Grippers bolt to this part, which turns under the wrist reducer of a palletizing robot. Datum: tool face, on the turning axis.
- Tool side: ISO 9409-1-100-6-M8, that is six M8 on a 100 mm circle, a 63 H7 recess and an 8 mm dowel hole.
- Reducer output: 105 mm spigot, face 25 mm above the datum, six M10 threads evenly on a 44 mm circle, a 6 mm dowel on radius 38.
- The reducer's case stands still and ends 31 mm above the datum.
- A zero pointer, 5 mm thick, screws to the side with two M4, 18 apart and 15 mm up; its back lies 59 mm from the axis.
- Angles, seen from the tool side and clockwise from the pointer: the reducer's dowel at 30 degrees, midway between two M10 threads; the tool's dowel hole at 90.
- Load 60 kg; peak torque 300 N m.
- Tools are changed often, in dust.
- Quantity: 300 a year.

Frequent tool changes wear the recess and the threads, so the flange is of steel C45, blackened, and not of aluminium. Everything that centres is round, so it is turned from bar, 125 mm across; the holes and one flat are then milled.

It is 30 mm thick. The reducer's spigot sits 5 mm deep in the top, and the rim passes 1 mm under the fixed case.

The six M10 screws go in from the tool side. Their counterbores are 18 mm deep and lie inside the 63 mm recess. The 10 mm heads end level with its floor, 8 mm down, and never touch the tool. 300 N m on a radius of 22 mm asks for 13.6 kN of friction, or about 15 kN of clamping from each screw at a friction of 0.15.

The pointer's flat is milled 59 mm from the axis.

The model, in OpenSCAD:

```openscad
// Tool flange.

$fn = 96;
FINE = 240;  // facets of the large diameters
eps = 0.01;

FLANGE_DROP = 175;
STOCK = 3;  // a facing cut reaches 3 further than this
LEAD = 1;  // lead-in of seats
PITCH = [[3, 0.5], [4, 0.7], [5, 0.8], [6, 1], [8, 1.25], [10, 1.5], [12, 1.75], [16, 2]];
TAP_DRILL = [[3, 2.5], [4, 3.3], [5, 4.2], [6, 5], [8, 6.8], [10, 8.5], [12, 10.2], [16, 14]];
CLEAR = [[3, 3.4], [4, 4.5], [5, 5.5], [6, 6.6], [8, 9], [10, 11], [12, 13.5], [16, 17.5]];
SPOT = [[4, 8], [5, 10], [6, 11], [8, 15], [10, 18], [12, 20], [16, 26]];  // spot faces and counterbores
DRILL_POINT = 140;

function polar(r, degrees) = [r * cos(degrees), r * sin(degrees)];

function ring_of(r, count, first = 0) = [for (k = [0 : count - 1]) polar(r, first + 360 * k / count)];

// Each [radius, angle] repeated in the three groups that lie between a reducer's cranks.
function in_threes(holes) = [for (group = [60, 180, 300]) for (h = holes) polar(h[0], group + h[1])];

J4_OUT = 105;
J4_FACE = 49;
J4_OUT_HOLES = in_threes([[22, -30], [22, 30]]);
J4_DOWEL = 6;
J4_DOWEL_AT = polar(38, 60);

module top(z) translate([0, 0, z]) children();

module under(z) translate([0, 0, z]) rotate([180, 0, 0]) children();

module near(out) translate([0, -out, 0]) rotate([90, 0, 0]) children();

module at(points) for (p = points) translate([p[0], p[1], 0]) children();

// The same places, on a face that looks the other way.
function flipped(points) = [for (p = points) [p[0], -p[1]]];

// The solid of a half section [r, z] about Z.
module lathed(corners) rotate_extrude() polygon(corners);

// A bored seat with a flat floor and a lead-in.
module seat(d, depth, lead = LEAD)
    lathed([[0, eps], [d / 2 + lead, eps], [d / 2 + lead, 0], [d / 2, -lead], [d / 2, -depth], [0, -depth]]);

module counterbore(d, depth) translate([0, 0, -depth]) cylinder(d = d, h = depth + eps);

function point_of(d) = d / 2 / tan(DRILL_POINT / 2);

module drilled(d, depth)
    lathed([[0, eps], [d / 2, eps], [d / 2, -depth], [0, -depth - point_of(d)]]);

function thread_depth(size) = 2 * size;

function drill_depth(size, depth) = depth + 3 * lookup(size, PITCH);

// Drilled 0.2 under and 1 deeper, then reamed H7.
module reamed(d, depth)
    lathed([[0, eps], [d / 2, eps], [d / 2, -depth], [d / 2 - 0.1, -depth],
            [d / 2 - 0.1, -depth - 1], [0, -depth - 1 - point_of(d - 0.2)]]);

module tapped(size, depth) {
    core = lookup(size, TAP_DRILL);
    deep = drill_depth(size, depth);
    lathed([[0, eps], [size / 2, eps], [size / 2, -depth], [core / 2, -depth],
            [core / 2, -deep], [0, -deep - point_of(core)]]);
}

J4_MOUNT = -101;
BREAK = 0.5;  // edges of turned pieces
FLANGE_D = 125;
FLANGE_THICK = 30;
FLANGE_PILOT = 63;
FLANGE_PILOT_DEPTH = 8;
FLANGE_DOWEL = 8;
FLANGE_DOWEL_DEPTH = 10;
FLANGE_THREADS = ring_of(50, 6, 30);
FLANGE_DOWEL_AT = [50, 0];
FLANGE_SEAT = J4_MOUNT - J4_FACE + FLANGE_DROP;
FLANGE_SCREW = 10;
FLANGE_SCREW_SEAT = 18;
FLANGE_FLAT = 59;
POINTER_SCREWS = [for (x = [-9, 9]) [x, 15]];
POINTER_THREAD = 9;

module blank()
    lathed([[0, 0], [FLANGE_D / 2 - LEAD, 0], [FLANGE_D / 2, LEAD], [FLANGE_D / 2, FLANGE_THICK - LEAD],
            [FLANGE_D / 2 - LEAD, FLANGE_THICK], [0, FLANGE_THICK]]);

module flange() difference() {
    blank($fn = FINE);
    top(FLANGE_THICK) seat(J4_OUT, FLANGE_THICK - FLANGE_SEAT, BREAK, $fn = FINE);
    under(0) {
        seat(FLANGE_PILOT, FLANGE_PILOT_DEPTH, $fn = FINE);
        at(J4_OUT_HOLES) {
            drilled(lookup(FLANGE_SCREW, CLEAR), FLANGE_THICK);
            counterbore(lookup(FLANGE_SCREW, SPOT), FLANGE_SCREW_SEAT);
        }
        at(FLANGE_THREADS) tapped(8, thread_depth(8));
        at([FLANGE_DOWEL_AT]) reamed(FLANGE_DOWEL, FLANGE_DOWEL_DEPTH);
    }
    top(FLANGE_SEAT) at(flipped([J4_DOWEL_AT])) reamed(J4_DOWEL, J4_DOWEL + 2);
    near(FLANGE_FLAT) {
        at([[0, FLANGE_THICK / 2]]) cylinder(d = 60, h = STOCK + 3);
        at(POINTER_SCREWS) tapped(4, POINTER_THREAD);
    }
}

flange();
```
